- One sheet of a rotor that starts by itself on three-phase current and then locks to a four-pole field.
- Datum: motor axis.
- Shaft: knurled seat for a 22 mm bore, pressed in.
- Stator: 50 mm bore. The air gap is 0.25 mm after the core has been ground on its shaft.
- Conductors: aluminium is die cast through the stack under pressure and must not reach the outer surface. Its end rings cover 13.5 to 24.5 mm from the axis.
- Sheets are stacked with a steady twist, 15° over the length.
- Torque on the whole core: 0.51 N m at 1,500 rpm.
- 120 sheets to a 60 mm core, so 600,000 a year.

To lock to the field, the sheet must pass flux easily on four axes and badly between them. Four windows, 12 mm wide at their floor 19 mm from the axis, make the bad directions and leave four poles. Between window and bore 8 mm of steel remains to carry flux from pole to pole.

For starting, each pole has four bar slots, 1.6 to 2.2 mm wide. All openings are closed at the rim, which keeps the melt in. The bridge over a window is only 0.35 mm in the finished 49.5 mm sheet, so little flux leaks through it.

Such a bridge is thinner than the 0.5 mm sheet. The die therefore blanks the rim 0.2 mm larger in radius, with a 0.55 mm bridge, and grinding takes off the rest. The material is insulated M400-50A strip, run through a progressive die.

CAD program (FreeCAD, mm):

```python
"""Rotor lamination."""

import math

import FreeCAD as App
import Part
from FreeCAD import Vector

SHEET_T = 0.5
STATOR_BORE = 50
AIR_GAP = 0.25
POLES = 4
ROTOR_BORE = 22
WINDOW_FLOOR, WINDOW_TOP, WINDOW_W, WINDOW_FLARE, WINDOW_CORNER = 19, 24.4, 12, 20, 1
BARS, BAR_PITCH, BAR_TOP, BAR_FOOT, BAR_W = 4, 13, 24.3, 19.3, 2
ROTOR_D = STATOR_BORE - 2 * AIR_GAP

BAR_ANGLES = [360 / POLES * (pole + 0.5) + BAR_PITCH * (i - (BARS - 1) / 2) for pole in range(POLES) for i in range(BARS)]


def upright_edges(shape):
    return [e for e in shape.Edges if e.BoundBox.ZLength > SHEET_T / 2]


def rotor_window():
    """The gap between two poles; a thin bridge closes it, so that the melt stays off the rotor's surface."""
    flare = math.radians(WINDOW_FLARE)
    # the flank's distance from the rotor's axis gives the angle at which it meets the top arc
    offset = WINDOW_W / 2 * math.cos(flare) - WINDOW_FLOOR * math.sin(flare)
    angle = flare + math.asin(offset / WINDOW_TOP)
    x, y = WINDOW_TOP * math.cos(angle), WINDOW_TOP * math.sin(angle)
    floor_a, floor_b = Vector(WINDOW_FLOOR, -WINDOW_W / 2, 0), Vector(WINDOW_FLOOR, WINDOW_W / 2, 0)
    top_a, top_b = Vector(x, -y, 0), Vector(x, y, 0)
    wire = Part.Wire([
        Part.LineSegment(floor_a, top_a).toShape(),
        Part.Arc(top_a, Vector(WINDOW_TOP, 0, 0), top_b).toShape(),
        Part.LineSegment(top_b, floor_b).toShape(),
        Part.LineSegment(floor_b, floor_a).toShape(),
    ])
    window = Part.Face(wire).extrude(Vector(0, 0, SHEET_T))
    return window.makeFillet(WINDOW_CORNER, upright_edges(window))


def bar_slot():
    foot, top = BAR_W / 2 - 0.2, BAR_W / 2 + 0.1
    points = [(BAR_FOOT, -foot), (BAR_TOP, -top), (BAR_TOP, top), (BAR_FOOT, foot), (BAR_FOOT, -foot)]
    wire = Part.makePolygon([Vector(x, y, 0) for x, y in points])
    slot = Part.Face(wire).extrude(Vector(0, 0, SHEET_T))
    slot = slot.makeFillet(0.7, [e for e in upright_edges(slot) if e.CenterOfMass.x < BAR_FOOT + 0.01])
    return slot.makeFillet(1, [e for e in upright_edges(slot) if e.CenterOfMass.x > BAR_TOP - 0.01])


sheet = Part.makeCylinder(ROTOR_D / 2, SHEET_T).cut(Part.makeCylinder(ROTOR_BORE / 2, SHEET_T))

window = rotor_window()
for pole in range(POLES):
    sheet = sheet.cut(window.rotated(Vector(0, 0, 0), Vector(0, 0, 1), 360 / POLES * pole))

slot = bar_slot()
for a in BAR_ANGLES:
    sheet = sheet.cut(slot.rotated(Vector(0, 0, 0), Vector(0, 0, 1), a))

result = sheet
Part.show(result)
```
